- Closes the opening on top of a robot arm's shoulder casting. It comes off for service and goes on again by hand.
- Datum: the column's axis, at the level part of the cover's edge; x toward the neck, z up.
- Edge: level from the tail to x -8, then a radius of 45 up to a slope of 54°. The casting's rim follows 1 mm under it; its lip stands 2.1 inside the skin and 2 above the edge, with a notch 5.4 wide at each hook.
- Skin to continue: the casting's given surface, a column of Ø81 that bends into a neck rising 15°.
- The casting has four ledges facing down, 8 below the edge. Their inner faces are at (-34, 0), (-9, 33), (-9, -33) and (35, 0), with slots 3.6 wide and 1.05 of room behind each face.
- A foam strip 1.5 wide and 1.5 thick lies under the edge, pressed to 1.
- Splashed and dusty surroundings, IP54; 400 needed a year.

The cover carries no load but the foam's push, and has to match a doubly curved skin. I mould it in ABS as a shell 1.8 mm thick, 0.3 clear of the lip and cut from the same surface as the casting.

Four hooks, 3 mm wide and 1.3 thick, reach down to the ledges. Each barb stands 0.75 past the ledge's face, so snapping it in strains the root by 1.5 x 1.3 x 0.75 / 8² = 2.3%, which suits a cover that is opened now and then. The nose hook's root follows the 54° edge, so its back is 1.3 x tan 54° = 1.8 shorter and strains by up to 1.5 x 1.3 x 0.75 / 6.2² = 3.8%, just within the 4% or so that ABS bears a few times over. The barbs' upper faces slope by 0.6 over 0.8, or 37°, so that a blade in the seam prises the cover off whole. ABS rubs on metal with a coefficient of about 0.5, which holds up to 27°: with a slope of 0.3, or 21°, the barbs would lock and the hooks tear. Ribs carry the hooks up into the shell. At the hooks' full width they are 3.3 or more thick on a wall of 1.8, and out to the wall they would leave sink marks in the skin outside. They keep that width only as far out as the barbs' tips, since the mould's core has to come down past the barbs. From there to the wall they are webs, 0.8 thick at the edge. The tallest is 10 high, and the draft thickens it to 0.8 + 2 x 10 x tan 0.7° = 1.04 at the top, 58% of the wall, where 60% is the usual limit. Right above each hook the full width, about 2.5 deep, still runs up into the shell. It is 3.3 to 3.5 thick there, nearly twice the wall, so a small sink mark has to be expected above each hook.

The barbs are undercut when the mould opens, so it needs two slides; the hooks and ribs have 0.7° of draft.

At the nose the edge would meet the skin at 30° and run out to a feather. I end it 0.9 mm short, in a land of 0.5.

The model, in CadQuery:

```python
"""Shoulder cover."""

import math
import cadquery as cq

X, Y, Z = cq.Vector(1, 0, 0), cq.Vector(0, 1, 0), cq.Vector(0, 0, 1)


def sin(degrees):
    return math.sin(math.radians(degrees))


def cos(degrees):
    return math.cos(math.radians(degrees))


def tan(degrees):
    return math.tan(math.radians(degrees))


SHOULDER_OFFSET = 86
SHOULDER_NECK = 15  # slope of the neck between two barrels
ARM_SIDE = -65.5
SHOULDER_COLUMN = [  # x, z
    ((-40.5, -66.5), (0, -66.5), (40.5, -66.5), 40.5, 2),
    ((-40.5, -63), (0, -55), (40.5, -47), 40.5, 2),
    ((-41, -59), (0, -40), (41, -21), 40.5, 2),
    ((-43, -55), (0, -25), (40, 8), 40.5, 2.1),
    ((-46, -51), (-15, -17), (16, 17), 40.5, 2.6),
    ((-51, -47), (-33, -13), (-18, 21), 40, 2.3)]
SHOULDER_BARREL = [  # along the neck, y
    ((-50, -40.5), (-37, 0), (-25, 44), 37.5, 2.8),
    ((-46.5, -43), (-19, 0), (11, 51), 42.5, 3.3),
    ((-44.5, -46), (-2, -2), (44, 46), 44.5, 2.4),
    ((-43.5, -49), (0, -20), (43.5, 9), 43.5, 2),
    ((-43, -52), (0, -37), (43.5, -22), 43.5, 2),
    ((-43, -58), (0, -52), (43, -46), 43, 2),
    ((-43, ARM_SIDE), (0, ARM_SIDE), (43, ARM_SIDE), 43, 2)]
QUARTER = 6  # points on a quarter of a section
TO_J1 = X * cos(SHOULDER_NECK) - Z * sin(SHOULDER_NECK)
TO_CAP = cq.Location((0, 0, 7), (0, 0, 1), 180)  # from the link's frame to the cap's
CORNER, SLOPE, BLEND = 15, 54, 45  # of the rim
REACH, NOSE, SETBACK = 34, 35, 9  # of the hooks
BLUNT = 0.9
CAP_WALL = 1.8
LAND_RUN = 9  # a blunt nose's land runs out that far behind its tip
HOOK_W = 3
HOOK_T = 1.3
HOOK_L = 8
BARB = 0.8
BARB_L = 2.6
BARB_SLOPE = 0.6  # over the barb's 0.8: steeper than ABS holds on metal
HOOK_PLAY = 0.05
RIB_DRAFT = 0.7
WEB_T = 0.8  # at the cover's edge; the draft thickens it upward
FLAT_END = CORNER - BLEND * tan(SLOPE / 2)
SLOPE_AT = FLAT_END + BLEND * sin(SLOPE)


def rings(rows, axes, origin=cq.Vector(0, 0, 0), first_rail=0):
    """Points round each row: four superelliptic quarters between the four rails."""
    out = []
    for inside, spine, outside, half, full in rows:
        a, o, b = (origin + axes[0] * u + axes[1] * w for u, w in (inside, spine, outside))
        rails, ring = [a - o, axes[2] * half, b - o, axes[2] * -half], []
        for k, n in enumerate((2, full, full, 2)):
            for c, s in ((cos(90 * j / QUARTER), sin(90 * j / QUARTER)) for j in range(QUARTER)):
                ring.append(o + (rails[k] * c + rails[(k + 1) % 4] * s) * (c**n + s**n) ** (-1 / n))
        out.append(ring[first_rail * QUARTER:] + ring[:first_rail * QUARTER])
    return out


def faired(control, per_row=3):
    """Sections on the cubic B-spline of the rows."""
    control = [[a * 2 - b for a, b in zip(*control[:2])], *control, [b * 2 - a for a, b in zip(*control[-2:])]]
    spans = [(k, j / per_row) for k in range(len(control) - 3) for j in range(per_row)] + [(len(control) - 4, 1)]
    return [[(a * (1 - t) ** 3 + b * (3 * t**3 - 6 * t * t + 4) + c * (3 * (t + t * t - t**3) + 1) + d * t**3) * (1 / 6)
             for a, b, c, d in zip(*control[k:k + 4])] for k, t in spans]


def sunk(net, wall):
    """The same sections one wall further in."""
    out = []
    for i, ring in enumerate(net):
        middle, row = sum(ring, cq.Vector(0, 0, 0)) * (1 / len(ring)), []
        for j, p in enumerate(ring):
            if 0 < i < len(net) - 1:
                normal = (net[i + 1][j] - net[i - 1][j]).cross(ring[(j + 1) % len(ring)] - ring[j - 1])
            else:
                normal = middle - p
            row.append(p + normal.normalized() * math.copysign(wall, normal.dot(middle - p)))
        out.append(row)
    return out


def section(ring):
    loop, edges = ring + ring[:2], []
    for a, b in ((k, k + QUARTER) for k in range(0, len(ring), QUARTER)):
        ways = [(loop[j + 1] - ring[j - 1 if j < len(ring) else j - 1]).normalized() * (loop[j] - loop[next_to]).Length
                for j, next_to in ((a, a + 1), (b, b - 1))]
        edges.append(cq.Edge.makeSpline(loop[a:b + 1], tangents=ways, parameters=list(range(QUARTER + 1)), scale=False))
    return cq.Wire.assembleEdges(edges)


def skin(wall=0):
    """The link's outer body in the cap's frame, or the room one wall inside it. Its ends run 2 past the joint faces."""
    # An upright column that bends into a neck, and the neck that bends into a barrel along y
    column = rings(SHOULDER_COLUMN, (X, Z, Y * -1))
    barrel = rings(SHOULDER_BARREL, (TO_J1 * -1, Y, TO_J1.cross(Y)), X * -SHOULDER_OFFSET, 3)
    return cq.Solid.makeLoft([section(ring) for ring in sunk(faired(column + barrel), wall)]).moved(TO_CAP)


def rim_height(x):
    run = max(x - FLAT_END, 0)
    return BLEND - math.sqrt(BLEND**2 - run**2) if run < BLEND * sin(SLOPE) else (x - CORNER) * tan(SLOPE)


def hook_places():
    """On the face of each catch, with x pointing out."""
    side = math.sqrt(REACH**2 - SETBACK**2)
    places = [(-SETBACK, side, 90), (-REACH, 0, 180), (-SETBACK, -side, 270), (NOSE, 0, 0)]
    return [cq.Location((x, y, rim_height(x)), (0, 0, 1), angle) for x, y, angle in places]


def at_hooks(corners, width, draft=0):
    """A prism at each hook; corners are (outward from the catch's face, above the rim)."""
    sides = [cq.Wire.makePolygon([cq.Vector(r, side * (width / 2 + tan(draft) * z), z) for r, z in corners], close=True)
             for side in (-1, 1)]
    prism = cq.Solid.makeLoft(sides, True)
    return [prism.moved(at) for at in hook_places()]


def hook_fingers():
    face, tip, top = -HOOK_PLAY, -HOOK_L - BARB_L, 1.5
    back = [(face - HOOK_T - z * tan(RIB_DRAFT), z) for z in (tip, top)]
    return at_hooks([(face, top), (face, -HOOK_L), (face + BARB, -HOOK_L - BARB_SLOPE),
                     (face + BARB, -HOOK_L - BARB_SLOPE - 0.3), (face - 0.3, tip), *back], HOOK_W, RIB_DRAFT)


def hook_ribs():
    """As wide as the hooks as far out as the barbs' tips, and thin webs from there to the wall."""
    root, tip, high = -HOOK_PLAY - HOOK_T, BARB - HOOK_PLAY, 35
    grow = high * tan(RIB_DRAFT)
    ends = [cq.Wire.makePolygon([cq.Vector(root - g, -HOOK_W / 2 - g, z), cq.Vector(tip + g, -HOOK_W / 2 - g, z),
                                 cq.Vector(tip + g, HOOK_W / 2 + g, z), cq.Vector(root - g, HOOK_W / 2 + g, z)], close=True)
            for g, z in ((0.1, -3), (0.1 + grow, high))]
    column = cq.Solid.makeLoft(ends, True)
    columns = [column.moved(at) for at in hook_places()]
    return columns + at_hooks([(0, -3), (14, -3), (14, high), (0, high)], WEB_T, RIB_DRAFT)


def rim_line(capped):
    faces = [face for face in capped.faces().vals() if face.geomType() != "BSPLINE"]
    return cq.Wire.assembleEdges([edge for face in faces for edge in face.Edges() if edge.geomType() != "LINE"])


def rim_stations(line, count=72):
    """Round the rim's outer edge: a point, the ways inward and downward, and how far a blunt nose stands back there."""
    stations = []
    tip = line.BoundingBox().xmax
    for k in range(count):
        p, heading = line.positionAt(k / count), line.tangentAt(k / count)
        lean = min(max((p.x - FLAT_END) / BLEND, 0), sin(SLOPE))
        down = cq.Vector(lean, 0, -math.sqrt(1 - lean**2))
        inward = heading.cross(down)
        inward = inward * math.copysign(1, -inward.dot(p))
        stations.append((p, inward, down, BLUNT * (1 - (tip - p.x) / LAND_RUN)))
    return stations


def feather_edge(line):
    """What lies beyond a blunt nose's land, which is square to the rim."""
    along = X * cos(SLOPE) + Z * sin(SLOPE)
    land = sorted((p + inward * back + down for p, inward, down, back in rim_stations(line) if p.x > SLOPE_AT),
                  key=lambda p: p.y)
    beyond = cq.Wire.makePolygon([land[-1], land[-1] + along * 30 + Y * 30, land[0] + along * 30 - Y * 30, land[0]])
    outline = cq.Wire.assembleEdges([cq.Edge.makeSpline(land), *beyond.Edges()])
    return cq.Solid.extrudeLinear(cq.Face.makeFromWires(outline), along.cross(Y) * 3)


# All that lies on the cap's side of its rim
far = 80
top = (CORNER + far * cos(SLOPE), far * sin(SLOPE))
above_rim = (
    cq.Workplane("XZ")
    .moveTo(-far, 0)
    .lineTo(FLAT_END, 0)
    .threePointArc((FLAT_END + BLEND * sin(SLOPE / 2), BLEND * (1 - cos(SLOPE / 2))),
                   (SLOPE_AT, BLEND * (1 - cos(SLOPE))))
    .lineTo(*top)
    .lineTo(-far, top[1])
    .close()
    .extrude(far, both=True)
)

body = cq.Workplane(obj=skin())
cap_room = cq.Workplane(obj=skin(CAP_WALL).cut(*hook_ribs()).clean())

# A shell cut from its link's skin, with snap hooks on ribs
result = (
    body.cut(feather_edge(rim_line(body.intersect(above_rim))))
    .intersect(above_rim)
    .cut(cap_room)
)
for finger in hook_fingers():
    result = result.union(finger)
```
